Before grinding tape is peeled off a wafer, a hot shoe seals a 50 mm wide strip to the tape's edge. An air cylinder lowers the shoe by up to 25 mm and presses with 115 N. Datum: the middle of the shoe's sole; x across the strip, y along it.

- Mounting: a flat insulating plate, 81 x 26 mm, lies 16 mm above the sole. M5 screws pass through it at x ±35 mm, and their heads must stay clear of the tape.
- Heater: a cartridge of 6 x 60 mm, 100 W, with a 5 mm cold end and a built-in thermocouple. It must be held fast and be replaceable.
- Over-temperature cut-out: M4 stud, 5 mm long, with a body 9 mm long.
- An M5 earth screw.
- Sole: 180 °C, evenly across the strip, within five minutes.
- Room: a roller's surface lies at y −25 mm.
- 20 a year.

Even heat across the strip asks for a solid, conductive block with its heater running the full width. I mill it from brass C360, which conducts well and cuts cleanly.

- **Sole, 56 x 26 mm.** It overlaps the 50 mm strip by 3 mm each side. With the cut-out on its front, the shoe reaches y −22 mm, 3 short of the roller.
- **Ears, 5 mm thick.** They carry the mounting screws. The heads end 6 mm above the sole, so they never touch the tape.
- **Heater bore.** The 6 mm hole is reamed through the body, 6 mm above the sole. The cartridge's cold end stays outside. An M5 set screw from the front holds it, and it slides out sideways.
- **Front face.** An M5 thread for the earth screw and an M4 thread for the cut-out flank the set screw.

The shoe weighs about 205 g. Heating it takes 0.205 x 380 x 160 / 100 = 125 s, before losses.

CAD program (FreeCAD, mm):

```python
"""Seal shoe. The origin lies level with the sole, under the front corner of an ear: x -40.5, y -13 from the middle of the sole."""

import math
import FreeCAD as App
import Part
from FreeCAD import Vector

X, Y, Z = Vector(1, 0, 0), Vector(0, 1, 0), Vector(0, 0, 1)
THREAD_PITCH = {4: 0.7, 5: 0.8}
CLEARANCE = {5: 5.5}


def about(middle, size):
    return middle - size / 2, middle + size / 2


EARTH_LUG = 1
SEAL_SHOE = Vector(81, 26, 16)
OUT_X = SEAL_SHOE.x / 2
SEAL_HEATER = Vector(OUT_X - 33, SEAL_SHOE.y / 2 + 8, 6)
SEAL_EARTH = Vector(OUT_X - 18, 0, SEAL_SHOE.z / 2)
SEAL_GRUB = Vector(OUT_X, 0, 6)
SEAL_CUTOUT = Vector(OUT_X + 18, 0, SEAL_SHOE.z / 2 + 1)


def bore(point, way, d, depth):
    return Part.makeCylinder(d / 2, depth, point, way)


def tap_depth(d, length, grip):
    return length - grip + math.ceil(6 * THREAD_PITCH[d]) / 2


def make_seal_shoe():
    s = SEAL_SHOE
    flange = Part.makeBox(s.x, s.y, 5, Vector(0, 0, s.z - 5))
    body = Part.makeBox(s.x - 2 * 12.5, s.y, s.z, Vector(12.5, 0, 0))
    holes = [
        bore(SEAL_HEATER, X, 6, s.x),
        bore(SEAL_GRUB, Y, 5, SEAL_HEATER.y),
        bore(SEAL_EARTH, Y, 5, tap_depth(5, 8, EARTH_LUG)),
        bore(SEAL_CUTOUT, Y, 4, tap_depth(4, 5, 0)),
    ]
    for x in about(OUT_X, 70):
        holes.append(bore(Vector(x, s.y / 2, s.z - 5), Z, CLEARANCE[5], 10))
    return flange.fuse(body).removeSplitter().cut(holes).removeSplitter()


result = make_seal_shoe()
Part.show(result)
```
